- Turns with a steering motor's shaft, 55 degrees each way, and pushes two tie rods.
- Origin: the shaft's axis. The two ball joints stand 75 mm from it on one side, 13 mm left and right of the centre line.
- At full lock one rod runs almost along the arm and passes 25 mm from the shaft's axis.
- Each joint has an M8 stud. Its ball sits 12 mm above its seat, and its thread reaches 16.5 mm below the seat and takes a lock nut 9.2 mm high.
- A steel hub with a 22 mm foot comes up to the arm from the motor's side and is joined to it for good.
- Peak torque: 30 N m.
- Open to road spray. 50 a year.

The studs limit the thickness: 16.5 less 9.2 leaves 7.3 mm, and some thread should show beyond the nut. I take 5 mm S355, which leaves 2.3 mm.

At the edge of the hub's hole the arm is 44 mm wide. The peak torque bends it there with 26 N m, only 16 MPa. The rods also pull 14.5 mm above the plate's middle, which adds a twist of about 6 N m and again some 16 MPa. Full lock is worse: if the rod that then runs along the arm takes the whole peak torque on its 25 mm lever, it carries 1200 N and bends the plate flatwise with 17 N m, some 95 MPa. All together that is about a third of what S355 bears before it yields. Stiffness and room for the nuts decide more than strength.

The outline is therefore a plain wedge, 40 mm wide at the hub's end and 54 at the balls' end, with 13 mm from each stud's middle to the edges. The corners are rounded with 18 and 12 mm. A 22.3 mm hole centres the hub for welding, and the stud holes are 8.2. Everything lies in one plane, so the laser cuts it complete. Bare S355 would rust in the spray, so the arm is zinc plated once the hub is welded on.

The part in build123d (millimetres):

```python
"""Pitman arm."""

import math
from build123d import *

STEER_T = 5
PITMAN = (13, 75)


def outline(corners):
    """A face through corners (u, v) or (u, v, radius)."""
    area = sum(a[0] * b[1] - b[0] * a[1] for a, b in zip(corners, [*corners[1:], corners[0]]))
    corners = list(corners if area > 0 else reversed(corners))
    points, turns = [Vector(*c[:2]) for c in corners], []
    for k, (corner, here) in enumerate(zip(corners, points)):
        if len(corner) < 3 or not corner[2]:
            turns.append([here])
            continue
        back, on = (points[k - 1] - here).normalized(), (points[(k + 1) % len(points)] - here).normalized()
        half, r = math.radians(back.get_angle(on)) / 2, corner[2]
        turns.append([here + back * r / math.tan(half), here + (back + on).normalized() * (r / math.sin(half) - r), here + on * r / math.tan(half)])
    edges = []
    for turn, following in zip(turns, [*turns[1:], turns[0]]):
        if len(turn) == 3:
            edges.append(Edge.make_three_point_arc(*turn))
        if (following[0] - turn[-1]).length > 1e-6:
            edges.append(Edge.make_line(turn[-1], following[0]))
    return Face(Wire(edges))


def slab(face, z0, z1, plane=Plane.XY):
    """A sketch extruded from z0 to z1 over a plane."""
    with BuildPart(mode=Mode.PRIVATE) as part:
        with BuildSketch(plane.offset(min(z0, z1))):
            add(face)
        extrude(amount=abs(z1 - z0), dir=plane.z_dir)
    return part.part


def pierced(face, holes=(), windows=()):
    """A sketch less its round holes (d, places) and its windows."""
    with BuildSketch(mode=Mode.PRIVATE) as sketch:
        add(face)
        for d, places in holes:
            with Locations(*places):
                Circle(d / 2, mode=Mode.SUBTRACT)
        for opening in windows:
            add(opening, mode=Mode.SUBTRACT)
    return sketch.sketch.face()


x, y = PITMAN
with BuildPart() as part:
    add(slab(pierced(outline([(-20, -21, 18), (20, -21, 18), (x + 14, y + 13, 12), (-x - 14, y + 13, 12)]), [(22.3, [(0, 0)]), (8.2, [(-x, y), (x, y)])]), 0, STEER_T))

result = part.part
```
